- Axle of the lower rear pivot in a child's prosthetic knee, where every gram counts.
- Datum: the middle of the pivot, measured along its axis.
- Held in two aluminium ears, each from 10.75 to 17 mm out, with 6.97 mm holes. It must not turn in them or stand out of them.
- Carries a link on two polymer bushes of 7 mm bore, from 6.2 to 10.7 mm out. The link swings through 35° at each step.
- Worst load: 1,460 N across the axle, shared by the bushes.
- Sweat and rain reach it.
- Yearly need: 1,000.

Polymer bushes want a smooth, rustproof journal, so the axle is 420 stainless, turned and then ground to 7 mm. In the 6.97 mm holes that is a 0.03 mm press fit, which holds it without screws. It is 34 mm long and ends flush with the ears.

Each bush carries 730 N, about 5.4 mm inside the middle of its ear: 3.9 N m of bending. With a 4.5 mm bore the section modulus is 28 mm³, so the stress is about 140 MPa, which this steel takes easily. The bore removes 41 % of the metal but only 17 % of the bending strength, and saves about 4 g.

Both ends have 0.3 mm chamfers, outside to start the press fit and inside to break the edge.

The part in OpenSCAD (millimetres):

```openscad
// Hollow axle.

$fn = 96;

LEAD_IN = 0.3;
AXLE_D = 7;
HOLLOW_BORE = 4.5;
LOWER_HALF = 17;

module hollow_axle() {
    r = AXLE_D / 2;
    bore = HOLLOW_BORE / 2;
    end = LOWER_HALF;

    rotate_extrude()
        polygon([
            [bore, end - LEAD_IN],
            [bore + LEAD_IN, end],
            [r - LEAD_IN, end],
            [r, end - LEAD_IN],
            [r, -end + LEAD_IN],
            [r - LEAD_IN, -end],
            [bore + LEAD_IN, -end],
            [bore, -end + LEAD_IN]
        ]);
}

hollow_axle();
```
